Design the idler wheel for the track belt. It sits in a fork with arms 50 mm apart and turns on a fixed 20 mm axle, with two sealed 20 × 42 × 12 bearings and a 2 mm shim against each arm.

The belt is 40 mm wide with 8 mm pitch teeth on the inside. To keep both runs parallel, its pitch line must go round at a radius of 73.85 mm. The tooth tips then lie at 70.05 mm and the belt's back at 78.45 mm. Stair edges hit the belt here, and they must meet rubber, never metal.

Each run is tensioned to 500 N, so the wheel sees 1,000 N along the track, plus up to 350 N of robot weight. Keep the belt from wandering off. Wet floors and grit are normal. Twenty a year, and weight counts because the wheel hangs at the end of a swinging unit.

The belt's teeth need no grip here, so they run on their tips on a smooth drum 140.1 mm across. Flanges 2 mm thick leave 42 mm for the 40 mm belt. They are 152 mm across, which keeps them 2.4 mm inside the belt's back, so a stair edge meets rubber first.

Everything is round, so the wheel is turned from a sawn 6061-T6 blank. To save weight, both faces are recessed to a 3 mm web between a 50 mm hub and a rim about 3 mm thick. The belt presses on the rim with 500 / (40 × 70) = 0.18 MPa. Taken as a plain strip standing 21.5 mm out from the web, the rim sees about 27 MPa from this alone.

The bearing seats are bored from both ends against a 37 mm shoulder bore. They are 12.1 mm deep, so the bearings sit 0.1 mm below the wheel's faces and the shims touch only the inner rings. The total width is 46 mm, leaving 0.2 mm of end play in the fork.

The model, in FreeCAD:

```python
"""Idler."""

import math
import FreeCAD as App
import Part
from FreeCAD import Vector

LEAD_IN = 0.5
GRIP = 0.02  # N7: comes off every bearing seat in a housing
BELT_PITCH = 8
BELT_LAND = 0.686  # pitch line to the pulley's tips
BELT_TOOTH = (2.7, 1.3, 3.1)  # half width at root and tip, depth
PULLEY_TEETH = 58
PITCH_R = PULLEY_TEETH * BELT_PITCH / (2 * math.pi)
PULLEY_D = round(2 * (PITCH_R - BELT_LAND), 1)
PULLEY_W = 46
FLANGE_D = 152
FLANGE_T = 2
WEB_T = 3
IDLER_DISH = (50, 134)
IDLER_D = round(PULLEY_D - 2 * BELT_TOOTH[2], 1)
IDLER_PLAY = 0.1  # at each side


def cylinder(d, z0, z1):
    """A cylinder about Z from z0 to z1."""
    return Part.makeCylinder(d / 2, z1 - z0, Vector(0, 0, z0))


C = LEAD_IN
SEAT_D = 42 - GRIP
SEAT_T = 12 + IDLER_PLAY


def dishes(diameters, wide):
    """The recesses in both faces of a wheel."""
    hub, rim = diameters
    depth = (wide - WEB_T) / 2
    return [cylinder(rim, z, z + depth).cut(cylinder(hub, z, z + depth)) for z in (0, (wide + WEB_T) / 2)]


idler = cylinder(IDLER_D, 0, PULLEY_W).multiFuse([
    cylinder(FLANGE_D, 0, FLANGE_T),
    cylinder(FLANGE_D, PULLEY_W - FLANGE_T, PULLEY_W),
]).removeSplitter()

# The bore, with a bearing seat and its lead-in at each end
for tool in (
    cylinder(37, 0, PULLEY_W),
    cylinder(SEAT_D, 0, SEAT_T),
    cylinder(SEAT_D, PULLEY_W - SEAT_T, PULLEY_W),
    Part.makeCone(SEAT_D / 2 + C, SEAT_D / 2, C),
    Part.makeCone(SEAT_D / 2, SEAT_D / 2 + C, C, Vector(0, 0, PULLEY_W - C)),
):
    idler = idler.cut(tool)

for dish in dishes(IDLER_DISH, PULLEY_W):
    idler = idler.cut(dish)

result = idler.removeSplitter()
Part.show(result)
```
